Behind the stern of an underwater vehicle two thrusters need a cage against ropes, walls and hands. You have the rib; four equal ones, spaced by 90°, join a ring at the stern to a small hub.

Datum: the flat stern face and the hull axis. The ring lies on the stern, 4.76 mm thick and 22 mm wide, centred on radius 96 mm; its holes for the ribs are cut to suit. The hub is a 32 mm square block, 12.7 mm thick, centred on the axis 271 mm aft. Each rib meets one of its flat sides, 16 mm from the axis, square on. Ring and hub are weldable aluminium. Keep clear of everything within 70 mm of the axis between 60 and 225 mm aft. Someone may lean on the hub sideways with 150 N. Sea water; four ribs a year.

A rib bent from one rod has no joints between its ends. I take 11.1 mm rod in 5052, which bends and welds well and resists the sea. It is painted once the cage is welded.

The 150 N strains the rod most when it comes in line with two opposite ribs. Worked out as a frame with ring and hub rigid, these two take 44 N each and the other two, which are softer that way, 31 N each. Alone, a rib with 44 N would have 44 × 0.271 = 11.9 N m at its root; the hub's hold takes off 3.6 N m and leaves 8.3 N m, or 62 MPa in the rod. That stays just below the roughly 65 MPa at which 5052 softened by welding yields.

The rod leaves the ring straight for 25 mm, turns out by 20°, then in by 20° and 90°. The turns add up to 90°, so it arrives square to the hub. All three bends lie in one plane and share a 30 mm radius, so one former makes them. The rib swells to 136 mm from the axis, and between 60 and 225 mm aft its inner side stays at least 100 mm out.

The width keeps walls off the thrusters. The aft one's duct ends 90 mm below the hull axis, 200 mm aft. Ribs that slope in early toward the hub reach down only about 73 mm there, so a slanting wall or seabed strikes the duct first. I therefore keep the rod's centre 130.4 mm from the axis between 131 and 241 mm aft. The ribs stand at 45° to the vertical, so they reach 130.4 / √2 + 5.6 = 98 mm down, and a single bend of 90° brings them to the hub.

The ribs alone don't keep out hands or slack ropes: beside the thrusters the gaps between them are about 140 to 175 mm wide, and a hand passes through to the propellers. I have asked the duct's designer for a grille with gaps of at most 6 mm over both mouths of each thruster's duct. The one at the outlet has to come off, as the propeller goes in there, and may stand out by 5 mm at most: that is 95 mm below the axis, still inside the ribs' 98 mm. The grilles cost some thrust, which is still to be measured. Without them, the kill magnet has to be out whenever hands come near.

The model, in FreeCAD:

```python
"""Cage rib. The origin is the centre of its root, 96 mm from the hull axis and 0.5 mm aft of the stern face."""

import math

import FreeCAD as App
import Part
from FreeCAD import Vector

CAGE_R = 96
RIB_D = 11.112
RIB_BEND_R = 30
CAGE_HUB = 32
RIB_RUNS = ((25, 20), (90, -20), (110.4, -90))  # a straight, then a bend outward (+) or inward (-); the third straight keeps walls off the aft thruster


def rib_path():
    """The rib's centre line: x aft from its root, y outward. Its last straight runs in to the hub."""
    edges = []
    at, way = Vector(0, 0, 0), Vector(1, 0, 0)
    for run, angle in RIB_RUNS:
        start = at + way * run
        edges.append(Part.LineSegment(at, start).toShape())
        to_centre = Vector(-way.y, way.x, 0) * math.copysign(RIB_BEND_R, angle)
        centre = start + to_centre
        half = App.Rotation(Vector(0, 0, 1), angle / 2)
        full = App.Rotation(Vector(0, 0, 1), angle)
        middle = centre - half.multVec(to_centre)
        at, way = centre - full.multVec(to_centre), full.multVec(way)
        edges.append(Part.Arc(start, middle, at).toShape())
    edges.append(Part.LineSegment(at, Vector(at.x, CAGE_HUB / 2 - CAGE_R, 0)).toShape())
    return Part.Wire(edges)


profile = Part.Wire(Part.makeCircle(RIB_D / 2, Vector(0, 0, 0), Vector(1, 0, 0)))
rib = rib_path().makePipeShell([profile], True, False)

result = rib
Part.show(result)
```
